At each front corner of a carriage a bracket holds the outer pivot of a pair of lifting arms. The bracket hangs entirely on this piece.

Origin: centre of the end of the carriage's cross tube; x forward, y outward, z up.
- Cross tube: 100 mm square, ending at y 0.
- Castor mounting plate: lies on the tube at z 50, reaching forward to x 60.
- Pivot pin: 40 mm, axis at x 120, z 140. The arm's bearing is at y 110; a second cheek from y 200 holds the pin's outer end.
- Front plate joining both cheeks: x 198 to 210, z 0 to 150.
- Beyond the tube's end, a castor sweeps in to y 32.5.
- Load: 3.5 kN down at the bearing, its share of sheet and arms.
- The pin hole must be true without machining the finished carriage.

60 carriages a year, two pieces each.

The load hangs 100 mm outside this plate, so it twists it more than it bends it. The narrowest place is the throat between tube and pivot, 53 mm across.

At 20 mm thick, 350 N m of twist gives about 63 MPa there; at 12 mm it would be about 160, before any knock. So it is 20 mm S355, which still leaves 12 mm to the castor's sweep.

The plate is plasma cut. Its lower part laps the whole end of the tube with 6 mm or more to spare on three sides for the weld, and its top edge at z 50 meets the castor plate. From there it steps up to a 48 mm radius round the pin, and runs forward to back the front plate.

The pin seat is bored to 40.2 mm in the loose plate. A setting pin through it, and two 9 mm jig holes, hold the position during welding. The 0.2 mm takes up what the weld moves.

CAD program (FreeCAD, mm):

```python
"""Inner cheek, drawn flat: x is forward, y is up, and z runs through the thickness from its middle. The cross tube's end is centred on x 940, y 140."""

import math
import FreeCAD as App
import Part
from FreeCAD import Vector

CLEAR = {4: 4.5, 5: 5.5, 6: 6.6, 8: 9, 10: 11, 16: 17.5}  # clearance holes, ISO 273
BASE_LO, BASE_HI = 90, 190
BASE_Z = (BASE_LO + BASE_HI) / 2
NOSE_X = 940
SUPPORT_X = 1150
SUPPORT_LO = 140
SUPPORT_HI = 290
INNER_CHEEK_T = 20  # the whole support hangs on its throat
TOE_X = 1025
PIVOT_X = 1060
PIVOT_Z = 280
PIN_SEAT = 40.2


def hull(*spots):
    """The outline round corners (x, y) and circles (x, y, r), given anticlockwise; a corner may be a hollow one."""
    spots = [(Vector(s[0], s[1], 0), s[2] if len(s) > 2 else 0) for s in spots]
    lines = []
    for (a, ra), (b, rb) in zip(spots, spots[1:] + spots[:1]):
        way, lean = (b - a).normalize(), (ra - rb) / (b - a).Length
        out = way * lean + Vector(way.y, -way.x, 0) * math.sqrt(1 - lean ** 2)
        lines.append((a + out * ra, b + out * rb, out))
    edges = []
    for (a, b, out), (c, _, out_next), (centre, r) in zip(lines, lines[1:] + lines[:1], spots[1:] + spots[:1]):
        edges.append(Part.LineSegment(a, b).toShape())
        if r > 0:
            middle = centre + (out + out_next).normalize() * r
            edges.append(Part.Arc(b, middle, c).toShape())
    return Part.Face(Part.Wire(edges))


def cutouts(d, points):
    return [Part.makeCylinder(d / 2, INNER_CHEEK_T + 2, Vector(x, y, -INNER_CHEEK_T / 2 - 1)) for x, y in points]


PIVOT = (PIVOT_X, PIVOT_Z)

outline = hull((NOSE_X - 58, BASE_LO - 6), (NOSE_X + 58, BASE_LO - 6), (TOE_X, SUPPORT_LO), (SUPPORT_X, SUPPORT_LO), (SUPPORT_X, SUPPORT_HI), (*PIVOT, 48), (NOSE_X + 66, BASE_HI), (NOSE_X - 58, BASE_HI))
outline.translate(Vector(0, 0, -INNER_CHEEK_T / 2))
cheek = outline.extrude(Vector(0, 0, INNER_CHEEK_T))

holes = cutouts(PIN_SEAT, [PIVOT])
holes += cutouts(CLEAR[8], [(NOSE_X, BASE_Z), (PIVOT_X, SUPPORT_LO + 25)])  # jig holes

result = cheek.cut(holes)
Part.show(result)
```
